- Brings two refrigerant lines through the top of a steel oil separator and closes the opening round them.
- The vessel's domed head is 3 mm thick. It has a flat 32 mm across on top, with a 23 mm hole in its middle.
- Both lines are 7.94 mm copper tube, upright, 7 mm either side of the vessel's axis. One ends 5 mm below the flat's surface, the other 120 mm below it.
- The outlet line begins to bend 33 mm above the flat.
- The vessel is rated for 31 bar. Hot R508B gas and polyolester oil are inside, cabinet air outside. The joints must stay gas-tight for years under vibration.
- Needed: 150 a year.

Two tubes 14 mm apart leave no room for two separate welded sockets on a 32 mm flat. A single thick disc takes both, with one weld round its rim. It also stiffens the head, where the large hole leaves a ring of flat only 4.5 mm wide.

The disc is 32 mm across, to cover the flat, and 10 mm high. At 31 bar the gas lifts it with 3.1 x 804 mm² = 2.5 kN, or 25 N per millimetre of weld. As a plain plate held at its rim, with half its width left beside the tube holes, it sees 2 x 1.24 x 3.1 x (16 / 10)² = 20 MPa.

Each hole is 8 mm, which leaves 0.06 mm on the diameter for silver braze, and this grips over the full 10 mm.

S235 welds readily to the head. Bright bar already has the diameter, so the boss is just sawn off and drilled in a jig. Silver brazing heats the whole disc above 600 °C, which would burn paint beside the joints. So the boss and the domed head round it are masked when the vessel is painted, and get their paint once both lines are brazed in.

CAD program (build123d, mm):

```python
"""Separator boss."""

from build123d import *

UP = (0, 0, 1)
CUT, SIDES = Mode.SUBTRACT, (-1, 1)
HEAD_FLAT = 32
HEAD_BOSS_H = 10
LINE_OFFSET = 7
GAS_HOLE = 8


def rods(starts, way, d, length, mode=Mode.ADD):
    add([Solid.make_cylinder(d / 2, length, Plane(Vector(start), z_dir=way)) for start in starts], mode=mode)


def drill(starts, way, d, depth):
    rods(starts, way, d, depth, CUT)


def disc(d, zs, at=(0, 0), mode=Mode.ADD):
    rods([(*at, zs[0])], UP, d, zs[1] - zs[0], mode)


inlet = GAS_HOLE
outlet = GAS_HOLE

with BuildPart() as boss:
    disc(HEAD_FLAT, (0, HEAD_BOSS_H))
    for s, hole in zip(SIDES, (outlet, inlet)):
        drill([(s * LINE_OFFSET, 0)], UP, hole, HEAD_BOSS_H)

result = boss.part
```
